This housing joins hot, cold and blended water round the control cartridge of an eyewash mixing valve; 4,000 are needed a year. Measured from the centre, 1/2-14 NPT connections meet it 38.5 mm out: hot left, cold right, blend up. Along the forward axis, the cartridge screws in by M18 × 1 against a shoulder at −22 mm, seals with O-rings on 27.85 mm (at −8.4) and 29.85 mm (at +6.6) lands, and takes hot between −22 and −12 and cold between −5 and +3.8. A 51 mm square cap closes the front at +19 with a 35.8 mm spigot, a 2 mm O-ring and four 1/4-20 screws on a 38 mm square. Below, a cold relief poppet with a 13 mm disc seats 18 mm under the centre, held by an M20 × 1.5 plug. Pressure is 860 kPa, 1,720 on test, at 4 to 82 °C. The shop's pipe tap needs 25 mm of depth.

The passages bend round the cartridge, so I sand-cast the body in brass CC754S with cores. It parts on the horizontal plane through the side ports, with 1.2° of draft and 1.5 mm of stock on machined faces.

The main bore steps down 36, 30 and 28 mm, so the smaller rear O-ring passes the front bore freely. Cold enters straight through a 9 mm drilling, and another leads down to the relief seat. Hot arrives too far forward for its zone, so a cored gallery 6.3 mm wide and 26 mm high takes it back, leaving 3.5 mm of metal to the cold bore. Cored windows join the front chamber to the top and bottom bosses.

A 25 mm tap would end 13.5 mm from the centre, inside the 30 mm bore. The pipe threads are therefore single-point turned, 15.5 mm deep.

The thinnest ring is 2 mm round the 36 mm chamber: 1.72 × 18 / 2 = 15.5 MPa on test.

The model, in CadQuery:

```python
"""Body."""

from math import radians, tan
import cadquery as cq

NPT_TAPER = 16
NPT_DRILL = 18.25
NPT_MOUTH = 21.22
NPT_THREADED, NPT_DRILLED, NPT_SINK = 15.5, 18.3, 22
NPT_INNER = round(NPT_MOUTH - NPT_THREADED / NPT_TAPER, 2)
STOCK, DRAFT, BLEND = 1.5, 1.2, 3  # on castings
GLAND = 1.6
GLAND_W = 2.7
PORT, BOSS_D, BOSS_EDGE = 38.5, 31, 1.5
BARREL_D, BACK = 40, -37
FLANGE, FLANGE_R, FLANGE_T, FACE = 51, 6.5, 7, 19
SCREW_D = 6.35
SCREW_SQUARE = 38
JACKET_X, JACKET_R, JACKET = -30.5, 11, (-30, 4)  # covers the hot waterway
GALLERY_X, GALLERY, GALLERY_H, THROAT, THROAT_H = (-24.8, -18.5), (-25, -1.5), 26, (-21, -13), 14  # hot waterway
WINDOW, WINDOW_W = [(13.8, 11.7), (13.8, 19.5), (8.5, 24.8), (0.7, 24.8)], 12
CHAMBER_D, CHAMBER_FLOOR, COLD_D, COLD_END, HOT_D, SHOULDER = 36, 9, 30, -5, 28, -22
FOOT_D = 18
FOOT_TAPPED = -29.5
BORE_END = -31.5
FEED_D, BYPASS_SEAT, OUTLET_DEEP, LEAD_INS = 9, 18, 19.5, (0.4, 0.6, 0.9)
FINE = 1
SPIGOT_D = CHAMBER_D - 0.2
BONNET_THREAD = 20
BONNET_PITCH = 1.5
BONNET_NECK = 17.6  # carries the O-ring
PLUG_D, PLUG_HEAD, PLUG_TAPPED = 24, (17, PORT - BYPASS_SEAT), 4.5  # from the bypass seat; the BONNET sizes are this plug's thread and neck
# axis and angle that turn +Z to each boss
RIGHT, LEFT, UP, DOWN = ((0, 1, 0), 90), ((0, 1, 0), -90), ((0, 1, 0), 0), ((1, 0, 0), 180)


def barrel_with_bosses(ways, taper):
    barrel = (
        cq.Workplane("XY")
        .polyline([(0, -BACK), (BARREL_D / 2, -BACK - 1.6), (BARREL_D / 2, -FLANGE / 2), (0, -FLANGE / 2)])
        .close()
        .revolve(360, (0, 0, 0), (0, 1, 0))
        .edges("%CIRCLE")
        .edges(">Y")
        .fillet(3)
    )
    boss = (
        cq.Workplane("XZ")
        .polyline([(0, 0), (BOSS_D / 2 + taper, 0), (BOSS_D / 2, PORT - BOSS_EDGE), (BOSS_D / 2 - BOSS_EDGE, PORT), (0, PORT)])
        .close()
        .revolve(360, (0, 0, 0), (0, 1, 0))
    )
    for axis, angle in ways:
        barrel = barrel.union(boss.rotate((0, 0, 0), axis, angle))
    return barrel.edges("%BSPLINE").fillet(BLEND)


def body_outside():
    lean = tan(radians(DRAFT))
    jacket = (
        cq.Workplane("XY", origin=(JACKET_X / 2, -sum(JACKET) / 2, 0))
        .rect(-JACKET_X, JACKET[1] - JACKET[0])
        .extrude(BARREL_D / 2 - 0.5, taper=DRAFT)
        .faces(">Z")
        .edges("<X")
        .fillet(JACKET_R)
        .faces("<Y or >Y")
        .edges()
        .filter(lambda e: e.Center().x < -1 and e.Center().z > 1)
        .fillet(3)
        .mirror("XY", union=True)
    )
    flange = (
        cq.Workplane("XY", origin=(0, -(FACE + (STOCK - FLANGE_T) / 2), 0))
        .rect(FLANGE + lean * FLANGE / 2, FLANGE_T + STOCK + lean * FLANGE / 2)
        .extrude(FLANGE / 2, taper=DRAFT)
        .faces(">Z")
        .edges("|Y")
        .fillet(FLANGE_R)
        .faces(">Y")
        .edges()
        .filter(lambda e: e.Center().z > 1)
        .fillet(2.5)
        .mirror("XY", union=True)
    )
    # everything ahead of the machined flange face
    ahead = cq.Workplane("XZ", origin=(0, -FACE, 0)).rect(2 * FLANGE, 2 * FLANGE).extrude(FLANGE / 2)
    return (
        barrel_with_bosses((RIGHT, LEFT), 0)
        .union(barrel_with_bosses((UP, DOWN), lean * PORT))
        .cut(ahead)
        .union(jacket)
        .union(flange)
        .cut(ahead)
    )


def body_waterways():
    """The cored passages: windows from the blend chamber to the top and bottom bosses, and the hot gallery."""
    windows = (
        cq.Workplane("YZ", origin=(-WINDOW_W / 2, 0, 0))
        .polyline([(-station, z) for station, z in WINDOW])
        .close()
        .extrude(WINDOW_W)
        .edges("|X")
        .fillet(2.1)
        .faces("|X")
        .edges()
        .fillet(2)
        .mirror("XY", union=True)
    )
    gallery = (
        cq.Workplane("YZ", origin=(GALLERY_X[0], -sum(GALLERY) / 2, 0))
        .rect(GALLERY[1] - GALLERY[0], GALLERY_H)
        .extrude(GALLERY_X[1] - GALLERY_X[0])
        .edges("|X")
        .fillet(8)
        .faces("|X")
        .edges()
        .fillet(2)
    )
    throat = (
        cq.Workplane("YZ", origin=(GALLERY_X[1], -sum(THROAT) / 2, 0))
        .rect(THROAT[1] - THROAT[0], THROAT_H)
        .extrude(10)
        .edges("|X")
        .fillet(3)
    )
    return windows.union(gallery.union(throat))


body = body_outside().cut(body_waterways())

# 1/2 NPT female threads: right, left and top
for plane, depth in (("YZ", NPT_DRILLED), ("ZY", NPT_DRILLED), ("XY", OUTLET_DEEP)):
    mouth = cq.Workplane(plane).workplane(offset=PORT)
    body = (
        body.copyWorkplane(mouth)
        .hole(NPT_DRILL, depth)
        .copyWorkplane(mouth)
        .cskHole(NPT_INNER, NPT_SINK, 90, NPT_THREADED)
    )

# M20 x 1.5 female thread under a counterbore for the O-ring, at the bottom
mouth = cq.Workplane("YX").workplane(offset=PORT)
head = cq.Workplane("YX").workplane(offset=BYPASS_SEAT + PLUG_HEAD[0])
gland_d = BONNET_NECK + 2 * GLAND
body = (
    body.copyWorkplane(mouth)
    .hole(PLUG_D + 0.5, PLUG_HEAD[1] - PLUG_HEAD[0])
    .copyWorkplane(head)
    .cskHole(gland_d, gland_d + 2 * 0.4, 90, GLAND_W)
    .copyWorkplane(head)
    .hole(BONNET_THREAD, PLUG_HEAD[0] - PLUG_TAPPED)
    .copyWorkplane(head)
    .hole(BONNET_THREAD - BONNET_PITCH, PLUG_HEAD[0])
)

# feeds from the right and bottom ports
for plane in ("YZ", "YX"):
    body = body.copyWorkplane(cq.Workplane(plane).workplane(offset=PORT)).hole(FEED_D, PORT)

# stepped bore and screw holes from the flange face
front = cq.Workplane("XZ")
face = front.workplane(offset=FACE)
shoulder = front.workplane(offset=SHOULDER)
spigot_gland_d = SPIGOT_D + 2 * GLAND
body = (
    body.copyWorkplane(face)
    .cskHole(spigot_gland_d, spigot_gland_d + 2 * LEAD_INS[0], 90, GLAND_W)
    .copyWorkplane(face)
    .hole(CHAMBER_D, FACE - CHAMBER_FLOOR)
    .copyWorkplane(front.workplane(offset=CHAMBER_FLOOR))
    .cskHole(COLD_D, COLD_D + 2 * LEAD_INS[1], 90, CHAMBER_FLOOR - COLD_END)
    .copyWorkplane(front.workplane(offset=COLD_END))
    .cskHole(HOT_D, HOT_D + 2 * LEAD_INS[2], 90, COLD_END - SHOULDER)
    .copyWorkplane(shoulder)
    .hole(FOOT_D, SHOULDER - FOOT_TAPPED)
    .copyWorkplane(shoulder)
    .hole(FOOT_D - FINE, SHOULDER - BORE_END)
    .copyWorkplane(face)
    .rarray(SCREW_SQUARE, SCREW_SQUARE, 2, 2)
    .hole(SCREW_D, FLANGE_T + 1)
)

result = body
```
